Below the doors and drawers of a white steel office cabinet, a rail closes the front of the case. Shoes knock it, and hands take hold of it when the cabinet is moved.

Heights are from the cabinet floor, depths from the front line of the case.

- It fits between the side walls' front edges, which are 876 mm apart, and is flush with them in front.
- It is joined to the floor's front flange, whose face lies 0.8 mm back and reaches from the floor to 24 mm below it.
- Its lower edge lines up with the side walls, 26 mm below the floor.
- It hides the gap under the sliding doors. Their lower edge is 9 mm above the floor and their face 4 mm back; they must not rub on it.
- A drawer front hangs above it, flush with the case, with its lower edge at 12 mm. A gap of at least 1.5 mm must remain.
- Between doors and drawers, the dividing wall's front edge, 12 mm wide and flush with the case, stands on it, 10 mm above the floor.
- 4,000 a year.

This is a long, visible strip that hands and shoes touch, so its edges matter more than its strength. I fold it from the same 0.8 mm DC01 sheet as the case; it is laser cut, spot welded to the floor's flange and powder coated with the case.

It is 36 mm high. The top reaches 10 mm above the floor, where the dividing wall meets it, 1 mm past the doors' lower edge, and leaves a 2 mm gap under the drawer front.

The upper edge is hemmed backwards. That gives a round edge for fingers and stiffens the part that stands free above the floor. The hem is 2.4 mm thick, so 1.6 mm remain to the doors.

The lower edge turns back 6 mm. That puts the raw edge out of sight but not out of reach: fingers that curl under the rail to move the cabinet meet it 6 mm in, and a square-cut edge would press two sharp corners into them. So both corners of this edge are rounded to 0.3 mm, on the flat blank, ahead of folding and coating. At 875.6 mm long the rail has 0.2 mm at each end, a seam that is hardly seen once coated.

The model, in FreeCAD:

```python
"""Front rail. Z = 0 is its lower edge, 26 mm below the cabinet floor; Y = 0 is the front line of the case.

BOTTOM and SILL are the heights of its lower and upper edge above the ground.
"""

import math

import FreeCAD as App
import Part
from FreeCAD import Vector

T = 0.8
HEM = 5
SEAM = 0.2
ROUND = 0.3  # on both corners of the lower raw edge, for fingers; made on the flat blank
WIDTH = 900
BOTTOM = 44
SILL = 80
EDGE, RETURN = 12, 6  # width of the side walls' front edges, and how far the rail's lower edge turns back
LEFT = EDGE - WIDTH / 2
RIGHT = WIDTH / 2 - EDGE
top = SILL - BOTTOM - 1.5 * T
start = LEFT + SEAM
end = RIGHT - SEAM


def point(y, z):
    return Vector(start, y, z)


def line(a, b):
    return Part.makeLine(point(*a), point(*b))


def arc(a, b, c):
    return Part.Arc(point(*a), point(*b), point(*c)).toShape()


outer = 2 * T - 2 * T * math.sqrt(0.5)
inner = 2 * T - T * math.sqrt(0.5)

profile = Part.Wire([
    line((RETURN, 0), (2 * T, 0)),
    arc((2 * T, 0), (outer, outer), (0, 2 * T)),
    line((0, 2 * T), (0, top)),
    arc((0, top), (1.5 * T, top + 1.5 * T), (3 * T, top)),
    line((3 * T, top), (3 * T, top - HEM)),
    line((3 * T, top - HEM), (2 * T, top - HEM)),
    line((2 * T, top - HEM), (2 * T, top)),
    arc((2 * T, top), (1.5 * T, top + 0.5 * T), (T, top)),
    line((T, top), (T, 2 * T)),
    arc((T, 2 * T), (inner, inner), (2 * T, T)),
    line((2 * T, T), (RETURN, T)),
    line((RETURN, T), (RETURN, 0)),
])
rail = Part.Face(profile).extrude(Vector(end - start, 0, 0))

raw_edges = [
    e for e in rail.Edges
    if e.BoundBox.YMin > RETURN - 0.01 and e.BoundBox.XLength > 1
]
result = rail.makeFillet(ROUND, raw_edges)
Part.show(result)
```
